Please design the seat for the rubber isolators under a mask aligner's table. Four isolators stand on the stand's cross rails, each centred on the rail's width. An isolator is 75 mm in diameter and has an M12 stud, 37 mm long, in the middle of its flat foot. The rail is steel tube, 80 mm square, with a 3 mm wall and edges rounded to 6 mm. A 14 mm hole in its top wall lets the stud through, but nobody can reach inside the tube.

The isolator's foot may stand 5 to 15 mm above the rail, since the machine's levelling feet take up the difference. If two opposite corners carry the whole 450 kg machine, one seat takes 2,200 N downwards. The machine stands in a clean room. Yearly need: 200.

An M12 stud has to be held on a tube whose inside is out of reach, so the thread must be in the seat itself. The tube's 3 mm wall would hold only 3 / 1.75 = 1.7 turns. A 10 mm plate holds 5.7 turns, and the rest of the stud hangs free inside the tube.

The plate is 80 mm square, as wide as the rail. The isolator's 75 mm foot then rests on it completely. On the bare tube it would overhang, because the rounded edges leave a flat only 68 mm wide. Under 2,200 N the foot presses with 2,200 / 4,418 mm² = 0.5 MPa.

I cut the plate by laser from mild steel S235, which welds well to the rail, and drill and tap the middle. Its corners are rounded to 6 mm. It is powder-coated together with the stand.

The model, in OpenSCAD:

```openscad
// Isolator pad.

$fn = 96;

TUBE = 80;
TUBE_CORNER = 6;
FOOT_THREAD = 12;
ISOLATOR_PAD = 10;

thickness = ISOLATOR_PAD;
eps = 0.01;

// A square plate on z = 0, with its upright edges rounded.
module rounded_plate(size, radius, height) {
    linear_extrude(height)
        offset(r = radius)
            square(size - 2 * radius, center = true);
}

difference() {
    rounded_plate(TUBE, TUBE_CORNER, thickness);
    translate([0, 0, -eps])
        cylinder(d = FOOT_THREAD, h = thickness + 2 * eps);
}
```
